In our motor's holding brake, springs press a steel armature against this disc and the disc against a fixed end plate. It turns with the shaft through a splined hub and must slide on it.

Zero is the end plate's face towards the disc; minus is towards the armature. With the brake released, the faces stand 6.15 mm apart and the disc may have 0.15 mm of play, within 0.02 from your side. The armature's bore is 54 mm, the end plate's 76. Three 9 mm spacers stand on a 58 mm radius. The hub's spline has 38 teeth of module 1.5 and 20° pressure angle, 60 mm over the tips and 53.25 mm at the roots, from −5.25 to +6.25. A 52 mm bearing must pass through the disc, ahead of the hub; both come from the end plate's side.

The springs give 1,218 N; 30 N m must hold at a friction of 0.28. It runs warm and dry. 3,000 a year.

Holding torque asks for the largest radius the spacers allow: they begin at 53.5 mm, so the disc is 106 mm in diameter. The lining face runs from 43 to 52.8 mm radius. That gives 2 × 1,218 × 0.048 × 0.28 = 33 N m, at 0.41 MPa.

Making the whole disc of friction material avoids a bonded joint. A friction grade of bakelite, filled with fibres and minerals, is pressed hot from a weighed charge, then both faces are turned to 6 ±0.02 mm, because this thickness sets the brake's gap. The middle is relieved by 0.5 mm a side, so only the lining touches.

That leaves a web of 5 mm, a short spline in a brittle material. A boss 70 mm across rises 3.5 mm into the end plate's bore and lengthens the spline to 9 mm. Its bevelled mouth leads the hub in. The spline is broached with 0.2 mm of play so that the disc slides. The tooth tips lie on 54.3 mm, so the bearing passes.

The model, in build123d:

```python
"""Friction disc. Faced on both sides, as its thickness sets the air gap, and broached."""

from math import acos, cos, dist, pi, radians, sin, tan
from build123d import *

DISC_T = 6
DISC_D, LINING_BORE, DISC_RELIEF, DISC_STOCK = 106, 86, 0.5, 0.3
DISC_BOSS_D, DISC_BOSS_H = 70, 3.5  # lengthens the spline, inside the end plate
SPLINE_M = 1.5
SPLINE_Z = 38
SPLINE_PLAY = 0.2
SPLINE_LEAD_IN = 1
PRESSURE = 20


def chamfered(points):
    """An outline in which each corner (r, z, c) is broken by c."""
    out = []
    for k, p in enumerate(points):
        if len(p) == 2:
            out.append(p)
            continue
        for q in (points[k - 1], points[(k + 1) % len(points)]):
            share = p[2] / dist(p[:2], q[:2])
            out.append((p[0] + (q[0] - p[0]) * share, p[1] + (q[1] - p[1]) * share))
    return out


def half_section(points, plane=Plane.XZ):
    """The sketch that a round piece is revolved from."""
    with BuildSketch() as sketch:
        Polygon(*chamfered(points), align=None)
    return plane * sketch.sketch


def gap_flank(module, teeth, shift, low, high, play=0.0, steps=5):
    """Points on the involute flank of the tooth gap that lies on +x."""
    angle = radians(PRESSURE)
    base = module * teeth / 2 * cos(angle)
    points = []
    for k in range(steps + 1):
        r = low + (high - low) * k / steps
        roll = acos(min(1, base / r))
        half = (pi / 2 - 2 * shift * tan(angle) + play / module) / teeth - (tan(angle) - angle) + (tan(roll) - roll)
        points.append((r * cos(half), r * sin(half)))
    return points


def mirrored(points):
    return [(x, -y) for x, y in reversed(points)]


SPLINE_D, SPLINE_ROOT = SPLINE_M * (SPLINE_Z + 2), SPLINE_M * (SPLINE_Z - 2.5)


def spline_sketch(root_d, tip_d, play):
    """The involute spline between hub and friction disc; play below zero widens the teeth."""
    flank = gap_flank(SPLINE_M, SPLINE_Z, 0, SPLINE_M * (SPLINE_Z / 2 - 0.9), tip_d / 2 + 0.2, play, steps=2)
    foot = [(root_d / 2, flank[0][1] - 0.25)] if root_d / 2 < flank[0][0] - 0.3 else []
    with BuildSketch() as gap:
        with BuildLine():
            ThreePointArc(*flank)
            Line(flank[-1], mirrored(flank)[0])
            ThreePointArc(*mirrored(flank))
            Polyline(mirrored(flank)[-1], *mirrored(foot), *foot, flank[0])
        make_face()
    with BuildSketch() as spline:
        Circle(tip_d / 2)
        with PolarLocations(0, SPLINE_Z):
            add(gap.sketch, mode=Mode.SUBTRACT)
    return spline.sketch


def disc_spline():
    return spline_sketch(SPLINE_D - 4 * SPLINE_M, SPLINE_D + 0.8, -SPLINE_PLAY)


def disc_pressing():
    """Pressed lining with a relieved middle and a boss, whose mouth leads the hub in; z = 0 is the lining's middle plane."""
    half, web, top, bore = DISC_T / 2 + DISC_STOCK, DISC_T / 2 - DISC_RELIEF, DISC_T / 2 + DISC_BOSS_H, SPLINE_ROOT / 2 - 0.3
    face = [(LINING_BORE / 2 - 1, web), (LINING_BORE / 2 + 0.6, half), (DISC_D / 2 - 0.2, half)]
    boss = [(bore - 0.2, 0), (bore, top - SPLINE_LEAD_IN), (SPLINE_D / 2 + 1, top), (DISC_BOSS_D / 2 - 1, top), (DISC_BOSS_D / 2, web)]
    with BuildPart() as disc:
        revolve(half_section([*boss, *face, (DISC_D / 2, 0), *mirrored(face), (bore, -web)]), Axis.Z)
    return disc.part


spline = disc_spline()
with BuildPart() as disc:
    add(disc_pressing())
    extrude(spline, amount=DISC_T + DISC_BOSS_H, both=True, mode=Mode.SUBTRACT)
    for side in (1, -1):
        with BuildSketch(Plane.XY.offset(side * DISC_T / 2)):
            Circle(DISC_D)
            Circle(LINING_BORE / 2 - 2, mode=Mode.SUBTRACT)
        extrude(amount=side, mode=Mode.SUBTRACT)

result = disc.part
```
